An upper core clamp is a steel channel with its flanges facing outward. Three insulators must be fixed to its open side, and the channel has no face there to bolt them to. Design the mounting piece that supplies one.

Datum: the upper flange's underside, at the flange's tip. The insulator's axis is horizontal, 27 below the datum. Its flat base, 65 across, sits in the plane of the flange tips, and an M12 bolt enters it from inside the channel. The flanges are 143 apart inside, and the web is 49 behind the tips. On the rear clamp the same piece takes a busbar support with an M10 bolt.

A supply cable can pull down with 500 N at the stud's end, 179 out from the base. The clamp is S355 steel, painted after fabrication. 1,800 a year.

A flat plate hung from the upper flange gives the insulator its seat, so I cut it by laser from S235 and weld its straight edge to the flange's underside before painting. Its outer face lies flush with the flange tips.

The pull makes 500 x 179 = 89.5 N m, which bends the plate's lower end inward. The weakest section is across the hole: 55 wide less 13.5, and 9.53 thick, gives 628 mm³ and 142 MPa, against a yield of 235. A 6.35 plate would reach 320 MPa and bend.

A square top edge could be welded only from behind. The pull stretches the plate's outer face, and there the insulator's base reaches 5.5 over the seam, so no bead may stand proud. A 6 fillet behind, with a throat of 4.2, gives 55 x 4.2² / 6 = 162 mm³ and 550 MPa, and alone it would tear. So after cutting I grind a 4 x 45° bevel along the outer top edge, which is welded full and dressed flush, besides that fillet. The two welds then lie about 9 apart and carry 89.5 / 0.009 = 9.9 kN each, or 45 MPa on the bevel's 55 x 4.

The plate is 48 high, so 21 lies below the hole's centre for the insulator's base to press on. The lower corners are rounded to 18.3. The 13.5 hole clears the M12 bolt, and the M10 bolt at the rear uses it with a washer. Behind the plate about 40 remains to the web for fitting the bolt.

The part in OpenSCAD (millimetres):

```openscad
// Insulator tab, drawn upside down: y = 0 is the edge welded to the flange's underside, and +y runs down from it.
// z = 0 is the middle of the plate's thickness, half of TAB_T behind the flange tips, and +z looks out of the channel.

$fn = 96;

CLEAR_12 = 13.5;  // clearance hole for M12
TAB_W = 55;
TAB_H = 48;
TAB_T = 9.53;  // 3/8 inch plate
TAB_HOLE = 27;
TAB_R = TAB_W / 3;
TAB_BEVEL = 4;  // at 45 degrees, along the outer top edge; welded full and dressed flush

module blank() {
    difference() {
        hull() {
            translate([-TAB_W / 2, 0])
                square([TAB_W, TAB_H - TAB_R]);
            for (side = [-1, 1])
                translate([side * (TAB_W / 2 - TAB_R), TAB_H - TAB_R])
                    circle(r = TAB_R);
        }
        translate([0, TAB_HOLE])
            circle(d = CLEAR_12);
    }
}

// behind each insulator
module tab() {
    difference() {
        linear_extrude(height = TAB_T, center = true)
            blank();
        translate([0, 0, TAB_T / 2])
            rotate([45, 0, 0])
                cube([TAB_W + 2, TAB_BEVEL * sqrt(2), TAB_BEVEL * sqrt(2)], center = true);
    }
}

tab();
```
